This part carries an underwater vehicle's electronics inside a removable tube of 101.6 mm bore. 200 a year.

Datum: tube axis and stern flange's front face; places are (x to port, forward).

- Flange: M3 at x ±41.5, 7 above the axis.
- Load: 1.3 kg centred 155 forward, unsupported with the tube off; 17 W to lead to the flange.
- Underneath: battery 49 x 148 x 37 at (0, 176), strapped, leaving forwards.
- Controllers, 17 x 32 x 6, tied above and below at x -30, -10 and 10, 52.5 forward.
- On top, at axis height: computer, M2.5 at (±24.5, 196.5) and (±24.5, 254.5); posts, M3 at (±35, 141.5) and (±35, 241.5); bus housing, M3 at (-35, 118) and (32, 118); power module, M3 at (25, 91.5) and (41, 76.5).
- Camera carrier: M3 thumb screws at (±25, 275.5), sliding off forwards.
- Stern leg, 3 thick: hooks over the sheet's notched edges at x ±46, 11.5 forward.
- Battery's plug, 10 x 42 x 20, underneath at (26, 58.5), tied 45.5 forward; its two 6 mm leads loop up through the rear edge between x 19 and 37, on rubber trim.
- The lower controllers' leads come down just ahead of them; a leak probe's lead comes up at (39.5, 206.5), through a grommet for a 10 mm hole.
- Beyond 258 forward, stay within 37 of the axis.

The tray has to stand out from the flange on its own and lead heat into it. Plastic sheet would sag and hold the heat, so it is 2.5 mm aluminium 5052-H32, laser cut, bent and anodised.

Two ears, each 10 mm wide, are bent up in one stroke at 2.5 mm inside radius and meet the flange's screws. With the tube off they carry 12.8 N x 155 mm = 2.0 N m, or 6 x 1,980 / (20 x 2.5²) = 95 MPa, against a yield of about 190.

The top lies on the tube's axis, where the bore is widest, so the sheet can be 99 mm wide. At the nose it narrows to two prongs, 13 mm wide, inside the 37 mm limit. Their 3.4 mm slots are open forwards, so the camera carrier slides off with its screws only slackened. Slots for straps and ties hold the battery and controllers without brackets.

The model, in build123d:

```python
"""Main tray. Its top face lies on the tube's axis; two bent ears hold it to the stern flange and lead the controllers' heat there.
x runs to port, y aft and z up; the stern flange's front face lies at y = 115.5, so a place's distance forward of it is 115.5 - y."""

from build123d import *

M3_CLEAR = 3.4
TAB_PLAY = 0.4
TUBE_LENGTH = 298
TUBE_FRONT_Y = -162.5
LIP = 6.5
SPIGOT = 20
LUG_X = 41.5
LUG_Z = 7
REAR_FACE_Y = TUBE_FRONT_Y + TUBE_LENGTH + LIP
HOOD_HOLE_D = 10
TRAY_T, TRAY_WIDTH, TRAY_CORNER_R = 2.5, 99, 1.5
PRONG_WIDTH, PRONG_END_Y = 13, -166  # two slotted prongs at the tray's nose take the camera bracket's thumb screws
TRAY_FRONT_Y, TRAY_REAR_Y = TUBE_FRONT_Y + SPIGOT + 1, 109
EAR_XS, EAR_TOP, EAR_BEND_R, EAR_Y = (37, 47), 13, 2.5, REAR_FACE_Y - LIP - SPIGOT
EAR_BEND_Y = EAR_Y - TRAY_T - EAR_BEND_R
TRAY_WINDOWS = [(-124, 32, 18), (-61, 32, 66)]  # y, width, length
WIRE_WINDOW, WIRE_WINDOW_Y = (58, 18), 36
RISER_AT = (39.5, -91)  # the stern probe's lead comes up through a grommet, beside the battery's way
LOOP_NOTCH = (18, 21)
LOOP_NOTCH_R = 5
LEG_YS = (-137, 104)
LEG_T = 3
NOTCH_X = 46
DECK_POSTS = [(x, y) for y in (-126, -26) for x in (-35, 35)]
COMPUTER_Y = -100
COMPUTER_HOLES = [(x, y) for y in (-39, 19) for x in (-24.5, 24.5)]  # credit-card computer: M2.5 on 58 x 49
BUS_X = -1.5
BUS_Y = 8
COVER_SCREW_X = 33.5
COVER_SCREW_Y = -10.5
ESC = (17, 32, 6)
ESC_XS = (-30, -10, 10)
ESC_TIE_Y = 60
BATTERY = (49, 148, 37)
BATTERY_STRAP_YS = (-105, -17)
BATTERY_STRAP_WIDTH = 16
MODULE_SCREWS = [(25, 24), (41, 39)]
PLUG = (10, 42, 20)
PLUG_X = 26
PLUG_TIE_Y = 70
BRACKET_SCREW_X = 25
BRACKET_SCREW_Y = -160


def mirrored(points):
    """A closed outline from its right half."""
    return [*points, *[(-x, y) for x, y in reversed(points)]]


LUG_HOLES = [(-LUG_X, LUG_Z), (LUG_X, LUG_Z)]
COMPUTER_SCREWS = [(x, COMPUTER_Y + y) for x, y in COMPUTER_HOLES]
BRACKET_SCREWS = [(x, BRACKET_SCREW_Y) for x in (-BRACKET_SCREW_X, BRACKET_SCREW_X)]
LOOP_NOTCH_AT = (EAR_XS[0] - LOOP_NOTCH[0] / 2, TRAY_REAR_Y)
COVER_HOLES = [(x, COVER_SCREW_Y) for x in (-COVER_SCREW_X, COVER_SCREW_X)]
COVER_SCREWS = [(BUS_X + x, BUS_Y + y) for x, y in COVER_HOLES]


def main_tray_blank(ears=0):
    """The flat sheet; ears is how far its two tabs run on from the start of their bend."""
    side = TRAY_WIDTH / 2
    with BuildPart() as blank:
        with BuildSketch() as flat:
            Polygon(*mirrored([(side, TRAY_FRONT_Y), (side, TRAY_REAR_Y)]), align=None)
            with Locations(*[(x, PRONG_END_Y) for x, _ in BRACKET_SCREWS]):
                Rectangle(PRONG_WIDTH, TRAY_FRONT_Y - PRONG_END_Y, align=(Align.CENTER, Align.MIN))
                SlotCenterToCenter(2 * (BRACKET_SCREW_Y - PRONG_END_Y), M3_CLEAR, rotation=90, mode=Mode.SUBTRACT)
            fillet([corner for corner in flat.vertices() if abs(corner.Y - BRACKET_SCREW_Y) > M3_CLEAR], TRAY_CORNER_R)
            with Locations(*[(hand * sum(EAR_XS) / 2, EAR_BEND_Y + ears) for hand in (-1, 1)]):
                Rectangle(EAR_XS[1] - EAR_XS[0], EAR_BEND_Y + ears - TRAY_REAR_Y + 1, align=(Align.CENTER, Align.MAX))
            with Locations(*[(hand * side, LEG_YS[1]) for hand in (-1, 1)]):
                Rectangle(TRAY_WIDTH - 2 * NOTCH_X, LEG_T + TAB_PLAY, mode=Mode.SUBTRACT)
            with Locations((ESC_XS[1], WIRE_WINDOW_Y)):
                RectangleRounded(*WIRE_WINDOW, 3, mode=Mode.SUBTRACT)
            with Locations(LOOP_NOTCH_AT):
                RectangleRounded(LOOP_NOTCH[0], 2 * LOOP_NOTCH[1], LOOP_NOTCH_R, mode=Mode.SUBTRACT)
            for y, width, length in TRAY_WINDOWS:
                with Locations((0, y)):
                    RectangleRounded(width, length, 5, mode=Mode.SUBTRACT)
            with Locations(*[(hand * (BATTERY[0] / 2 + 1.4), y) for y in BATTERY_STRAP_YS for hand in (-1, 1)]):
                RectangleRounded(3, BATTERY_STRAP_WIDTH + 2, 0.8, mode=Mode.SUBTRACT)
            pitch = ESC_XS[1] - ESC_XS[0]
            with Locations(*[(ESC_XS[0] + (k - 0.5) * pitch, ESC_TIE_Y) for k in range(4)], *[(PLUG_X + hand * (PLUG[0] / 2 + 1.5), PLUG_TIE_Y) for hand in (-1, 1)]):
                RectangleRounded(pitch - ESC[0] + 0.2, 6, 0.8, mode=Mode.SUBTRACT)
        extrude(amount=-TRAY_T)
        with Locations(*DECK_POSTS, *MODULE_SCREWS):
            Hole(M3_CLEAR / 2)
        with Locations(RISER_AT):
            Hole(HOOD_HOLE_D / 2)
    return blank.part


with BuildPart() as tray:
    add(main_tray_blank())
    with BuildSketch(*[Plane.YZ.offset(x) for x in (-EAR_XS[1], EAR_XS[0])]):
        with Locations((EAR_BEND_Y, EAR_BEND_R)):
            Circle(EAR_BEND_R + TRAY_T)
            Circle(EAR_BEND_R, mode=Mode.SUBTRACT)
            Rectangle(EAR_TOP, EAR_TOP, align=(Align.MIN, Align.MAX), mode=Mode.INTERSECT)
        with Locations((EAR_Y, EAR_TOP)):
            Rectangle(TRAY_T, EAR_TOP - EAR_BEND_R, align=(Align.MAX, Align.MAX))
    extrude(amount=EAR_XS[1] - EAR_XS[0])
    with Locations(*[Pos(x, EAR_Y, z) * Rot(90, 0, 0) for x, z in LUG_HOLES]):
        Hole(M3_CLEAR / 2, 2 * TRAY_T)
    with Locations(*COMPUTER_SCREWS):
        Hole(1.25)
    with Locations(*COVER_SCREWS):
        Hole(1.5)

result = tray.part
```
